This piece holds a hub motor's fixed shaft up into a swinging arm, and is taken off from below to change the motor. The datum is the shaft's lower flat, with x along the shaft.

- Shaft: 15 mm across, with two flats 12 mm apart. Each flat is 9 mm wide and lies under the arm for 32 mm.
- Arm: its flat underside is 0.5 mm above the datum, 32 mm along x and 56 mm across. It has four M6 threads, 12 mm deep, at x ±8 and y ±17.
- The shaft must not turn under the motor's peak torque of 9 N m.
- With the arm at its lowest, a cover lies 14 mm below the datum. Nothing may reach it.
- Damp air, occasional splashes.
- Quantity: 200 a year.

To stop the shaft turning, the squeeze on its two flats, each 9 mm wide, must be at least 9,000 / 9 = 1,000 N. Four M6 screws at a modest 3 kN each give 12 kN.

That force bends the plate over the shaft: 6,000 N x 12.5 mm on a section of 32 x 12 mm is 98 MPa, comfortable for 6061-T6. So I take 12 mm flat bar, sawn to 32 x 52 mm, which fits the arm's underside. Both faces stay as bought, and the 0.5 mm gap makes sure that it presses on the shaft and not on the arm.

Only 2 mm are left below it, too little for a screw head. The four 6.6 mm holes are therefore counterbored 11 mm wide and 6.5 mm deep, which sinks M6 cap heads completely. All drilling is done from one side in one set-up.

The model, in CadQuery:

```python
"""Shaft clamp, drawn upside down: the face at z = 0 lies on the shaft's lower flat, and +z points down, away from the arm."""

import cadquery as cq

CLAMP = (32, 52, 12)
CLAMP_SCREW_XY = (8, 17)
CLAMP_COUNTERBORE = (11, 6.5)
CLEAR = {3: 3.4, 4: 4.5, 5: 5.5, 6: 6.6, 8: 9, 10: 11}


def fourfold(x, y, about=(0, 0)):
    return [(about[0] + i * x, about[1] + j * y) for i, j in ((1, 1), (-1, 1), (-1, -1), (1, -1))]


clamp = (
    cq.Workplane("XY")
    .box(*CLAMP, centered=(True, True, False))
    .faces(">Z")
    .workplane(origin=(0, 0, CLAMP[2]))
    .pushPoints(fourfold(*CLAMP_SCREW_XY))
    .cboreHole(CLEAR[6], *CLAMP_COUNTERBORE)
)

result = clamp
```
